Four identical spacers hold the electronics floor of an indoor mobile robot above its castor supports. Each stands between a 3 mm steel sheet, whose top is 73 mm above the ground, and a 5 mm aluminium plate, whose underside is at 168 mm; both have a 6.6 mm hole on the spacer's axis. A circle of 19 mm round that axis is free; cables pass just outside it. Weight and a shove on the robot's body press or pull each spacer with up to 250 N, and it must not work loose as the robot rolls over floor joints. The place is dry and indoors, and 160 are needed a year.

The gap is 168 - 73 = 95 mm, so that is the length, and both ends are faced square because they set the floor's height. The 6.6 mm holes suit M6, so each end gets an M6 thread, 15 mm deep. A 16 mm screw keeps 13 mm of thread through the steel sheet and 11 mm through the plate, nearly twice its diameter or more, which suits aluminium. Thread lock on both screws keeps them from working loose.

I take 16 mm round 6061-T6 bar and turn it. That leaves 5 mm of wall round the thread, and 1.5 mm between the post and the nearest cable. The load itself is small: 250 N on 173 mm² is 1.4 MPa. The end face matters more, since it takes the screw's clamping force. With 0.5 mm chamfers it keeps about 140 mm² on the plate, so 5 kN of clamping gives 35 MPa. Both ends are alike, so the post can't be fitted upside down.

The model, in FreeCAD:

```python
"""Body post. Its lower end is z = 0, which lies 73 mm above the ground."""

import math
import FreeCAD as App
import Part
from FreeCAD import Vector

MID_Z = 168
BRIDGE_Z = 70
BRIDGE_T = 3
POST_D, POST_THREAD, POST_CHAMFER = 16, 15, 0.5
PITCH = {3: 0.5, 4: 0.7, 5: 0.8, 6: 1, 8: 1.25}


def tan(a):
    return math.tan(math.radians(a))


def core_depth(d, thread):
    """How deep the core hole of a blind thread is drilled, to its point."""
    return thread + 3 * PITCH[d] + (d - PITCH[d]) / 2 / tan(59)


def tap(part, places, d, thread):
    """Blind threads into the part, down the z of each place (point, z_dir)."""
    core = (d - PITCH[d]) / 2
    core_l = thread + 3 * PITCH[d]
    for point, z_dir in places:
        into = z_dir * -1
        hole = Part.makeCylinder(d / 2, thread, point, into).multiFuse([
            Part.makeCylinder(core, core_l, point, into),
            Part.makeCone(core, 0, core_depth(d, thread) - core_l, point + into * core_l, into),
        ])
        part = part.cut(hole)
    return part.removeSplitter()


UP = Vector(0, 0, 1)
DOWN = Vector(0, 0, -1)
BODY_POST_L = MID_Z - BRIDGE_Z - BRIDGE_T
d = POST_D
length = BODY_POST_L

part = Part.makeCylinder(d / 2, length)
part = part.makeChamfer(POST_CHAMFER, [e for e in part.Edges if isinstance(e.Curve, Part.Circle)])
part = tap(part, [(Vector(0, 0, length), UP), (Vector(0, 0, 0), DOWN)], 6, POST_THREAD)

result = part
Part.show(result)
```
